Design the striker for a hand bell with a 75 mm mouth. Heights are above the bell's rim, on its axis.

It hangs in a closed ring of 2 mm wire, 11 mm inside. The ring's lowest inside point is at 29.1 mm, and in its own plane the ring swings about a point at 38.75 mm. The striking face is a smooth cone inside the mouth, 35 mm in radius at the rim and 25.1 mm at 15 mm up. The blow must land on it, whichever way the bell is shaken.

When the bell stands on a table, the striker may touch the table but must not lift the rim. The fixed eye that carries the ring ends at 38 mm. The ring is open by 5.5 mm when your part is hooked in. Expect several blows a second, an occasional 20 N tug by a child, and indoor air. Yearly need: 5,000.

Standing on the table, the striker has 38 mm below the fixed eye. Mine is 37 mm long: an 11.5 mm eye, 24 mm between centres and a 14.5 mm ball. Hanging free, the ball reaches 5 mm past the rim, and it is pushed up when the bell is set down. In return it strikes the cone about 12.5 mm up; a clapper 7 mm shorter would strike above it.

Cast iron puts about 11 g in the ball and takes the blows. The piece is sand cast lying flat, parted through the middle of the eye and gated at the ball, the heaviest section. The eye's rim has 3 degrees of draft, and its edges are rounded by 0.8 mm.

At 4.4 mm thick the eye passes the ring's opening. Its 6.4 mm hole is drilled and lightly countersunk, and leaves the wire free to tilt. The stem changes from a flat oval at the eye to nearly round at the ball, about 6.7 mm across. Tumbling and a thin coat finish it.

The part in FreeCAD (millimetres):

```python
"""Clapper; its origin is the middle of the eye, not the bell's rim, and the ball hangs toward -z."""

import math

import FreeCAD as App
import Part
from FreeCAD import Vector

BALL_D = 14.5
CLAPPER_L = 24  # eye to ball; it hangs 5 past the rim, and rises in the link's 6 of slack, so the bell stands level
EYE_D, EYE_T, EYE_EDGE, EYE_DRAFT = 11.5, 4.4, 0.8, 3
EYE_HOLE_D, EYE_CHAMFER = 6.4, 0.3
STEM = [(3.5, 8, 3.8), (7, 5.8, 5), (11, 5.7, 5.5), (19, 6.7, 6.6)]  # below the eye, wide, thick


def clapper_casting():
    face_r = EYE_D / 2 - EYE_T / 2 * math.tan(math.radians(EYE_DRAFT))
    half = Part.makeCone(EYE_D / 2, face_r, EYE_T / 2, Vector(0, 0, 0), Vector(0, -1, 0))
    rim = min(half.Edges, key=lambda edge: edge.CenterOfMass.y)
    half = half.makeFillet(EYE_EDGE, [rim])
    eye = half.fuse(half.mirror(Vector(0, 0, 0), Vector(0, 1, 0))).removeSplitter()
    sections = [
        Part.Wire(Part.Ellipse(Vector(0, 0, -below), wide / 2, thick / 2).toShape())
        for below, wide, thick in STEM
    ]
    stem = Part.makeLoft(sections, True, False, False, 8)
    ball = Part.makeSphere(BALL_D / 2, Vector(0, 0, -CLAPPER_L))
    return eye.fuse(stem).fuse(ball).removeSplitter()


casting = clapper_casting()
clapper = casting.cut(
    Part.makeCylinder(EYE_HOLE_D / 2, EYE_T, Vector(0, -EYE_T / 2, 0), Vector(0, 1, 0))
)
for side in (-1, 1):
    clapper = clapper.cut(
        Part.makeCone(
            EYE_HOLE_D / 2 + EYE_CHAMFER,
            EYE_HOLE_D / 2,
            EYE_CHAMFER,
            Vector(0, side * EYE_T / 2, 0),
            Vector(0, -side, 0),
        )
    )

result = clapper
Part.show(result)
```
